- Joins one or two fire hoses to a robot's feed pipe. Water: up to 30 L/s, 12 bar.
- Datum: the pipe's flat end face. From it a spigot stands out 25.5 mm, 71.94 mm across, stepping to 69.94 at 14.5 mm, with an O-ring at 21 mm.
- Four M6 screws come through that face on a 98 mm circle, at top, bottom and both sides, and reach 10 mm into this part.
- Two hose couplings: male G 2 1/2, 16 mm long, 68 mm of body up to 100 mm across. Their face seal needs a flat land out to 84 mm.
- Gloved hands must reach the release rings at the couplings' outer ends: 50 mm between them.
- A hose pulls with 1,500 N at one coupling's mouth, rearward or sideways.
- Outdoors, near fire. 40 a year.

This is a hollow Y, awkward to machine from solid and too few for dies. It is sand cast in A356 round a core, with chills under the heavy places so that it freezes toward the risers.

The bore is 64 mm, so one hose at 30 L/s flows at 9.3 m/s. The branches splay 35° each way and are 85 mm long. That leaves 24 mm between the couplings' roots and 78 mm between their release rings. Collars of 90 mm carry the seal lands and leave 7.4 mm round the threads.

A sideways pull acts 172 mm from the pipe's face: 258 N m. The worst screw takes about 1.5 kN from that and 1.2 kN from pressure, against roughly 9 kN proof for stainless M6. Four ears carry the threads. The stem's socket is bored 72 mm and narrows to 70 for the O-ring, which so passes the mouth untouched.

CAD program (build123d, mm):

```python
"""Inlet. The axes of its three bores meet at the origin; the pipe's end face lies at y = 47, the hoses come from -y, and z is up."""

import math
from build123d import *

SIDES = (-1, 1)  # left, right
Z = Vector(0, 0, 1)
UNDER = (Align.CENTER, Align.CENTER, Align.MAX)
INLET_SPLAY = 35
INLET_BRANCH = 85
INLET_STEM = 47
INLET_OD, INLET_COLLAR, INLET_BORE, INLET_SOCKET, INLET_DEPTH = 82, 90, 64, 72, 22
INLET_PCD, INLET_EAR, INLET_EAR_T = 98, 16, 14  # four screws through the pipe's end face hold it
COUPLING_THREAD = 16
G212, G212_CORE = (75.184, 2.309), 72.4  # G 2 1/2, ISO 228
SOCKET_LENGTH = 26
SOCKET_STEP_AT = 15
SEAL_DROP, SEAL_LEAD = 2, 0.8  # the socket narrows behind its mouth, so that the O-ring passes this untouched
CAST_BLEND = 3


def outline(points, plane=Plane.XY):
    """A closed outline; a third number rounds that corner."""
    with BuildSketch(plane) as sketch:
        Polygon(*[p[:2] for p in points], align=None)
        for u, v, radius in (p for p in points if len(p) > 2):
            fillet(sketch.vertices().sort_by_distance((u, v, 0))[0], radius)
    return sketch.sketch


def turned(points, plane=Plane.XZ):
    """Half section of a round piece from (diameter, z); a third number chamfers that corner."""
    corners = [Vector(p[0] / 2, p[1]) for p in points]
    out = []
    for k, (corner, point) in enumerate(zip(corners, points)):
        neighbours = (corners[k - 1], corners[(k + 1) % len(corners)])
        out += [corner + (other - corner).normalized() * point[2] for other in neighbours] if len(point) > 2 else [corner]
    return outline([(p.X, p.Y) for p in out], plane)


def rounded_hull(circles, plane):
    """The outline round circles (u, v, radius) that are listed anticlockwise."""
    spans = tangents(circles)
    with BuildSketch(plane) as sketch:
        with BuildLine():
            for span, following in zip(spans, spans[1:] + spans[:1]):
                straight = Line(*span)
                TangentArc(span[1], following[0], tangent=straight % 1)
        make_face()
    return sketch.sketch


def tangents(circles):
    spans = []
    for a, b in zip(circles, circles[1:] + circles[:1]):
        normal = math.atan2(b[1] - a[1], b[0] - a[0]) - math.acos((a[2] - b[2]) / math.dist(a[:2], b[:2]))
        spans.append([(u + r * math.cos(normal), v + r * math.sin(normal)) for u, v, r in (a, b)])
    return spans


def polar(radius, degrees):
    return radius * math.cos(math.radians(degrees)), radius * math.sin(math.radians(degrees))


def aim(point, z_dir=Z, x_dir=None):
    return Location(Plane(origin=point, x_dir=x_dir, z_dir=z_dir))


def discs(plane, d, points):
    """Circles to cut holes by."""
    with BuildSketch(plane) as sketch:
        with Locations(*points):
            Circle(d / 2)
    return sketch.sketch


def stepped_bore(d, top=0, depth=SOCKET_LENGTH, step=SOCKET_STEP_AT):
    """Corners of the socket for a stepped spigot with an O-ring, from its mouth down."""
    seal = d - SEAL_DROP
    return [(d + 2, top), (d, top - 1), (d, top - step), (seal + 2 * SEAL_LEAD, top - step), (seal, top - step - SEAL_LEAD), (seal, top - depth)]


INLET_SCREWS = [polar(INLET_PCD / 2, a) for a in range(0, 360, 90)]
INLET_PORTS = [(Vector(0, 1, 0), INLET_STEM), *((Vector(*polar(1, -90 + s * INLET_SPLAY)), INLET_BRANCH) for s in SIDES)]
INLET_FACES = [aim(way * reach, way, Z.cross(way)) for way, reach in INLET_PORTS]


def inlet_ears():
    return rounded_hull([(x, y, INLET_EAR / 2) for x, y in INLET_SCREWS], Plane.XY)


def cast_flange(plan, t, hub):
    """A flange below z = 0, with a drafted back that blends into its hub."""
    with BuildPart() as flange:
        revolve(outline([(0, 0), (60, 0), (60, -t), (hub / 2, -t - 1.5, 2.2), (hub / 2, -t - 5), (0, -t - 5)], Plane.XZ), Axis.Z)
        extrude(plan, 2 * t, both=True, mode=Mode.INTERSECT)
    return flange.part


def crotches(body):
    """The curves along which the round limbs of a casting run into each other."""
    return [edge for edge in body.edges() if edge.geom_type not in (GeomType.CIRCLE, GeomType.LINE)]


def inlet_casting():
    """Outside of the two-way inlet."""
    with BuildPart() as body:
        Sphere(INLET_COLLAR / 2 - 1, rotation=(90, 0, 0))
        for way, reach in INLET_PORTS:
            with BuildPart(mode=Mode.PRIVATE) as port:
                collar = reach - INLET_DEPTH
                revolve(turned([(0, 0), (INLET_OD, 0), (INLET_OD, collar - 7), (INLET_COLLAR, collar), (INLET_COLLAR, reach), (0, reach)]), Axis.Z)
            add(port.part.moved(aim((0, 0, 0), way, -Z)))
        fillet(crotches(body), CAST_BLEND)
        add(cast_flange(inlet_ears(), INLET_EAR_T - 1, INLET_COLLAR).moved(INLET_FACES[0]))
    return body.part


def inlet_core():
    with BuildPart() as core:
        Sphere(INLET_BORE / 2 + 3, rotation=(90, 0, 0))
        for way, reach in INLET_PORTS:
            with BuildPart(mode=Mode.PRIVATE) as port:
                revolve(turned([(0, 0), (INLET_BORE, 0), (INLET_BORE, reach + 1), (0, reach + 1)]), Axis.Z)
            add(port.part.moved(aim((0, 0, 0), way, -Z)))
    return core.part


def sealed_socket(d):
    with BuildPart() as bore:
        revolve(turned([(0, 0), *stepped_bore(d), (0, -SOCKET_LENGTH)]), Axis.Z)
    return bore.part


with BuildPart() as inlet:
    add(inlet_casting())
    add(inlet_core(), mode=Mode.SUBTRACT)
    with Locations(INLET_FACES[0]):
        add(sealed_socket(INLET_SOCKET), mode=Mode.SUBTRACT)
    with Locations(*INLET_FACES[1:]):
        Cylinder(G212[0] / 2, COUPLING_THREAD + 2, align=UNDER, mode=Mode.SUBTRACT)
        Cylinder(G212_CORE / 2, INLET_DEPTH, align=UNDER, mode=Mode.SUBTRACT)
    extrude(discs(Plane(INLET_FACES[0]), 6, INLET_SCREWS), -INLET_EAR_T - 3, mode=Mode.SUBTRACT)

result = inlet.part
```
